A sprung pin in a wooden post limits the swing of an arm in front of it; pulling a knob at the back lets the arm swing further. Distances are from the post's front face. The arm's back lies 2.6 mm ahead and has a track 9 mm wide, 9.5 mm deep at first and 3.5 beyond a step. The step takes 97 N sideways. The pin runs in a plastic bush of 8 mm bore, from 1 mm ahead to 6.5 behind. Behind it a 9.9 mm bore ends 21 mm deep, then a 5.2 mm hole leads through the wood. A cover with a 5.6 mm hole ends 36 mm back. Damp can shift the cover on the wood by 0.4 mm. The spring is 7.8 mm across, of 0.6 mm wire, 14 mm long as fitted on the bore's floor. The knob has 10 mm of M3 thread. 150 a year, outdoors.

The pin must catch the step when in, and pass it when pulled, without leaving the track. It reaches 8.5 mm into the arm, 1 mm short of the track's floor. A 6 mm pull leaves 2.5 mm in, which clears the 3.5 mm step by 1 mm.

It is turned from brass bar, which runs dry in plastic and doesn't rust. The body is 7.85 mm across, free in the bush. The side load acts about 7.4 mm ahead of the bush: 97 x 7.4/47.5 mm³ = 15 MPa.

Behind the body a 6.4 mm neck fits inside the spring, which pushes on the body's shoulder. The neck's own shoulder stands 6 mm ahead of the bore's floor, and so ends the pull. The tail is only 4.7 mm across, so that it stays free when wood and cover shift. That still leaves 0.85 mm of wall round the M3 thread, tapped 11 mm deep for the knob. The pin is 47.1 mm long.

The model, in CadQuery:

```python
"""Stop pin. Origin: the end of its tail, which takes the knob. The spring lies round the neck, whose shoulder ends the stroke."""

import cadquery as cq

EDGE = 0.3
LEAD_IN = 0.5
POST_T = 32
COVER_T = 3
GASKET_GAP = 1
TAP_DRILL = {3: 2.5, 4: 3.3, 5: 4.2}
ARM_GAP = 2.6
JOURNAL_D = 7.85  # of the pin's body, which still runs free in the bush once the press fit in the wood has closed it a little
STOP_D, STOP_REACH, STOP_PULL = JOURNAL_D, 8.5, 6  # its reach into the arm, and its stroke
STOP_NECK_D = 6.4
STOP_TAIL_D = 4.7
STOP_BORE_DEPTH, STOP_TAPPED, STOP_DRILL = 21, 11, 13  # its room in the post, and the knob's thread and drill
SPRING_L = 14
COVER_OUT = GASKET_GAP + COVER_T
STOP_L = COVER_OUT + POST_T + ARM_GAP + STOP_REACH
STOP_FLOOR = COVER_OUT + POST_T - STOP_BORE_DEPTH  # from the pin's tail
STOP_NECK, STOP_BODY = STOP_FLOOR + STOP_PULL, STOP_FLOOR + SPRING_L
THUMB_D = 3

result = (
    cq.Workplane("XY")
    .circle(STOP_TAIL_D / 2)
    .extrude(STOP_NECK)
    .faces(">Z")
    .workplane()
    .circle(STOP_NECK_D / 2)
    .extrude(STOP_BODY - STOP_NECK)
    .faces(">Z")
    .workplane()
    .circle(STOP_D / 2)
    .extrude(STOP_L - STOP_BODY)
    .faces(">Z")
    .edges()
    .chamfer(LEAD_IN)
    .faces("<Z")
    .edges()
    .chamfer(EDGE)
    .faces("<Z")
    .workplane()
    .hole(THUMB_D, STOP_TAPPED)  # M3
    .faces("<Z")
    .workplane()
    .hole(TAP_DRILL[THUMB_D], STOP_DRILL)
)
```
